Nine keys of a patient's handset must work with weak fingers and keep disinfectant off the circuit board. One part provides all of them. Origin on the handset's middle line, 100 below its top end, y up, in mm.

- It lies between the board and the front wall's inner face, 4.4 apart; the wall is 2.5 thick with the foil on it.
- Oval openings in the wall: 13 × 9.5 at (±7.5, 23) and (±22.5, 23); 19.5 × 12.5 at (0, 6), (±12.5, −22) and (±12.5, −42).
- A low switch sits on the board under the centre of each opening.
- Board screws with 4.2 heads at (±30, −2) and (±17, −58); the display begins at y 34.5.
- No fasteners of its own.
- 300 a year.

All nine keys are one silicone mat. Silicone is soft, springs back and resists disinfectant, and a compression mould is a modest tool for 300 a year.

The mat is 1.5 mm thick. A rim round its edge, 1.3 mm wide and 3.3 mm high, stands on the board. Together they are 4.8 mm high in a gap of 4.4 mm, so closing the handset squeezes them by 0.4 mm: that keeps the mat in place and presses the sheet's edge against the wall all round. Its unbroken sheet lies behind every opening. A rim of 2.9 mm would just fill the gap, and nothing would squeeze the mat: disinfectant that runs in round the caps could creep between sheet and wall to the mat's edge, and from there onto the board.

The caps are 0.25 mm smaller all round than their openings and stand 0.2 mm proud of the wall, where a finger can feel them without pressing them by accident. Under each, a 3 mm plunger reaches down 0.55 mm and, once the handset is closed, leaves 2.35 mm for the switch.

The mat is 62 mm wide at the row of four keys, but narrows to 48 mm below, which clears the screws at x ±30. It ends at y 31, short of the display.

The part in CadQuery (millimetres):

```python
"""Keypad. Origin under the mat; its rim stands on the board."""

import math
import cadquery as cq

WALL = 2.5
BOARD_T = 1.6
HALF_T = 18
KEYS = [*[(x, 23, 12.5, 9) for x in (-22.5, -7.5, 7.5, 22.5)], (0, 6, 19, 12), *[(x, y, 19, 12) for y in (-22, -42) for x in (-12.5, 12.5)]]
KEYBOARD_Z, MAT_T, PLUNGER_H = 9.5, 1.5, 0.55
MAT_SQUEEZE = 0.4  # the closed handset presses the mat's edge together by this, which seals it

MAT_HALF = [(24, -51), (24, 2), (31, 14), (31, 31)]
MAT_PLAN = [*MAT_HALF, *[(-x, y) for x, y in reversed(MAT_HALF)]]

MAT_RIM = HALF_T - WALL - MAT_T - KEYBOARD_Z - BOARD_T + MAT_SQUEEZE  # as moulded

part = (
    cq.Workplane("XY", origin=(0, 0, -MAT_RIM))
    .polyline(MAT_PLAN)
    .close()
    .extrude(MAT_RIM + MAT_T)
    .edges("|Z and (not >Y)")
    .fillet(3)
    .edges("|Z and >Y")
    .fillet(2)
)
part = part.faces("<Z").wires().toPending().offset2D(-1.3).cutBlind(MAT_RIM)

for x, y, w, h in KEYS:
    cap = cq.Workplane("XY", origin=(x, y, MAT_T)).ellipse(w / 2, h / 2).extrude(WALL + 0.2)
    part = part.union(cap)

# over the switches
plunger = cq.Solid.makeCone(
    1.5,
    1.5 - PLUNGER_H * math.tan(math.radians(3)),
    PLUNGER_H,
    pnt=cq.Vector(0, 0, 0),
    dir=cq.Vector(0, 0, -1),
)
plungers = cq.Workplane("XY").pushPoints([(x, y) for x, y, _, _ in KEYS]).eachpoint(lambda loc: plunger.moved(loc), True)

result = part.union(plungers)
```
